A tractor's rear wheel has a separate centre disc, bolted to the rim at four places. You are designing the piece at one of these places.

Measure radii from the wheel's axis and depth inboard from the disc's inner face. The rim's well is a plain steel cylinder of 505 mm inside diameter, free for 50 mm of depth. The disc is 8 mm thick and flat from radius 208 to 246 mm; inside 208 it bends toward the hub. Two M14 × 30 screws come through it, 226 mm out along the centre line of the place and 24 mm either side of that line.

One place may take 12.5 kN radially and 3 kN along the rim. Mud and water are constant. We need 24 a year.

What the screws need sets the thickness. After the 8 mm disc, 22 mm of each M14 screw is left. A 25 mm lug takes all of it, about 1.6 diameters, which suits a thread in mild steel. No loose nuts are needed behind the disc.

The lug is cut from S235 plate by laser and welded into the rim. Its outer edge is an arc of 252.5 mm radius, so it lies against the well without a gap. The sides spread outward, from 84 mm wide at the inner edge to over 110 mm at the rim. That gives the weld length where the load passes. Two welds of 4 mm throat run along the arc, each 113 mm long, one on either face. The load comes in at the middle of the disc, 4 mm outside the lug, so the weld on the disc's side takes 12.5 × 29 / 25 = 14.5 kN, at about 32 MPa. The 3 kN along the rim brings its ends to about 43 MPa, a fifth of what a fillet weld in S235 bears under a steady load.

But the wheel turns, and the load comes and goes with every turn. A fillet weld pulled at its root bears only about 26 MPa of that for good, so with the square edge drawn here the weld misses. Both edges of the arc must get a 6 mm bevel at 45° before welding, filled under the same fillets. That makes the throat 8.2 mm and puts the middles of the two welds 19 mm apart. The weld on the disc's side then takes 12.5 × 26 / 19 = 17.1 kN, at about 18 MPa, and with the 3 kN its ends see about 25 MPa.

The inner edge stops at radius 209 mm, just outside the disc's bend, so the disc seats flat. The two holes have M14 threads for the screws.

CAD program (CadQuery, mm):

```python
"""Rim lug."""

import cadquery as cq

REAR_WHEEL = (298.5, 290, 555, 40, 18, 571.5, 15)
RIM_WALL = 4
WELL_DROP = 44
LUG_THICK = 25
LUG_BOLTS = [(226, -24), (226, 24)]


def make_rim_lug():
    well = REAR_WHEEL[0] - WELL_DROP - RIM_WALL / 2
    return (
        cq.Workplane("XY")
        .polyline([(209, -42), (well + 9, -62), (well + 9, 62), (209, 42)])
        .close()
        .extrude(-LUG_THICK)
        .edges("|Z and <X")
        .fillet(8)
        .intersect(cq.Workplane("XY").circle(well).extrude(-LUG_THICK))
        .cut(cq.Workplane("XY").pushPoints(LUG_BOLTS).circle(14 / 2).extrude(-LUG_THICK))
    )


result = make_rim_lug()
```
